Behind the wearer's neck, the girth adjuster of a face shield needs an outer housing that guides its knob and holds a toothed ring against 1 N·m. From the centre of the straps' curve, x outward along the knob's axis, the straps end at 76.6 mm radius; the ring lies from x = 76.8 to 81.5 mm, is 30 mm across, and has two opposite tabs, 6 mm wide and 3.5 mm thick, that reach 16.8 mm sideways. The inner cover has a floor at 73.2 mm radius, flanges up to 15.2 mm above and below the axis, and 5.6 mm screw bosses that end at x = 81 mm, 20.2 mm above and below; 2.2 x 8 mm screws need 6 mm of thread in them, the knob's journal is 24.4 mm thick, its skirt starts at x = 87 mm, and 100,000 cases are made a year.

The case keeps ring, knob and straps in line, so it is moulded in polycarbonate, which is stiff and holds its size. The walls are 1.6 mm thick. The back is rounded and stops at x = 86 mm, 1 mm short of the knob's skirt.

A round hub is the knob's bearing, with roughly 0.2 mm of play round the journal, and its inner face backs the ring. Two ribs beside the ring have slots 6.2 mm wide for the tabs. At about 16 mm from the axis, 1 N·m puts only some 31 N on each tab.

The top and bottom walls enclose the cover's flanges with 0.2 mm of room. Beyond them, two lugs 2 mm thick rest on the screw bosses, so an 8 mm screw keeps 6 mm of thread. Their holes, about 2.4 mm wide after draft, let the screws pass freely. All inner features draw out toward the neck.

CAD program (FreeCAD, mm):

```python
"""Ratchet case."""

from math import radians, tan

import FreeCAD as App
import Part
from FreeCAD import Vector

DRAFT = 0.6
SLOPE = tan(radians(DRAFT))
PLAY = 0.2
THROUGH = 150  # more than the case's width and depth
STRAP_T = 1.5
NAPE_R = 75
INNER_R, OUTER_R = NAPE_R - PLAY / 2 - STRAP_T, NAPE_R + PLAY / 2  # hollow faces of the two straps
CASE_SPAN, CASE_H, CASE_BACK, CASE_BACK_R, CASE_WALL, CASE_FILLET = 26, 34, 86, 47, 1.6, 2
FLOOR_R, ROOF_R = INNER_R - PLAY, OUTER_R + STRAP_T + PLAY  # the straps' channel
SCREW_Z = 20.2
SCREW_SEAT = 83
LUG_D = 5.6
LUG_T = 2
CLEAR_D = 2.5
DIAL_SKIRT = CASE_BACK + 1
JOURNAL_D = 24.4
RING_D = 30
RING_T = 4.7
TAB_W = 6
TAB_L = 2
TAB_T = 3.5
CASE_RIB = 1.2
RING_SEAT = ROOF_R + RING_T

ORIGIN = Vector(0, 0, 0)
X_AXIS = Vector(1, 0, 0)
Z_AXIS = Vector(0, 0, 1)


def sector(inner, outer, start, end):
    """A piece of a ring between two angles."""
    base = Vector(0, 0, -CASE_H)
    disc = Part.makeCylinder(outer, 2 * CASE_H, base, Z_AXIS, end - start)
    core = Part.makeCylinder(inner, 2 * CASE_H, base, Z_AXIS, end - start)
    return disc.cut(core).rotated(ORIGIN, Z_AXIS, start)


def drafted_box(x, width, height, length, slope=SLOPE):
    """A box along X from x on, its four sides drawing in by the slope."""
    w, h = width / 2, height / 2
    w2, h2 = w - length * slope, h - length * slope
    wedge = Part.makeWedge(-w, x, -h, -h2, -w2, w, x + length, h, h2, w2)
    return wedge.rotated(ORIGIN, Z_AXIS, -90)


def drafted_pin(x, z, radius, length, slope=SLOPE):
    """A round pin along X from x on, drawing in by the slope."""
    return Part.makeCone(radius, radius - length * slope, length, Vector(x, 0, z), X_AXIS)


def case_block(inset):
    """All that the case's round back and its top and bottom walls enclose."""
    walls = drafted_box(FLOOR_R / 2, THROUGH, CASE_H - 2 * inset + FLOOR_R * SLOPE, THROUGH)
    block = (
        Part.makeCylinder(CASE_BACK_R - inset, 2 * CASE_H, Vector(0, 0, -CASE_H))
        .rotated(ORIGIN, Z_AXIS, 180)  # seam away from the back
        .translated(Vector(CASE_BACK - CASE_BACK_R, 0, 0))
        .common(walls)
    )
    edges = [e for e in block.Edges if not isinstance(e.Curve, Part.Line)]
    return block.makeFillet(CASE_FILLET - inset, edges)


# Bearing hub, and two ribs with slots for the detent ring's tabs
hub = drafted_pin(RING_SEAT, 0, JOURNAL_D / 2 + PLAY + CASE_WALL, RING_T, -SLOPE)
rib = drafted_box(ROOF_R, CASE_RIB, CASE_H, 2 * RING_T, -SLOPE)
rib_y = (RING_D + 2 * PLAY + CASE_RIB) / 2
ribs = [rib.translated(Vector(0, y, 0)) for y in (-rib_y, rib_y)]
tab_slots = drafted_box(ROOF_R, RING_D + 2 * TAB_L, TAB_W + PLAY, TAB_T + PLAY)
room = case_block(CASE_WALL).cut(hub).cut(ribs).fuse(tab_slots)

lug_x = SCREW_SEAT - LUG_T
lug_r, lug_r2 = LUG_D / 2, LUG_D / 2 - LUG_T * SLOPE
lug_bar = Part.Face(
    Part.makePolygon(
        [
            Vector(lug_x, -lug_r, -SCREW_Z),
            Vector(SCREW_SEAT, -lug_r2, -SCREW_Z),
            Vector(SCREW_SEAT, lug_r2, -SCREW_Z),
            Vector(lug_x, lug_r, -SCREW_Z),
            Vector(lug_x, -lug_r, -SCREW_Z),
        ]
    )
).extrude(Vector(0, 0, 2 * SCREW_Z))
lug_end = (
    Part.makeCone(lug_r, lug_r2, LUG_T, ORIGIN, Z_AXIS, 180)
    .rotated(ORIGIN, Vector(1, 1, 1), 120)  # axis to X, round side up
    .translated(Vector(lug_x, 0, SCREW_Z))
)
lugs = lug_bar.multiFuse([lug_end, lug_end.rotated(ORIGIN, X_AXIS, 180)]).removeSplitter()

bores = [
    drafted_pin(ROOF_R, z, radius, DIAL_SKIRT - ROOF_R)
    for z, radius in (
        (0, JOURNAL_D / 2 + 1.5 * PLAY),
        (-SCREW_Z, CLEAR_D / 2),
        (SCREW_Z, CLEAR_D / 2),
    )
]
case = (
    sector(FLOOR_R, DIAL_SKIRT, -CASE_SPAN, CASE_SPAN)
    .common(case_block(0))
    .fuse(lugs)
    .cut(room)
    .cut(bores)
    .removeSplitter()
)

result = case
Part.show(result)
```
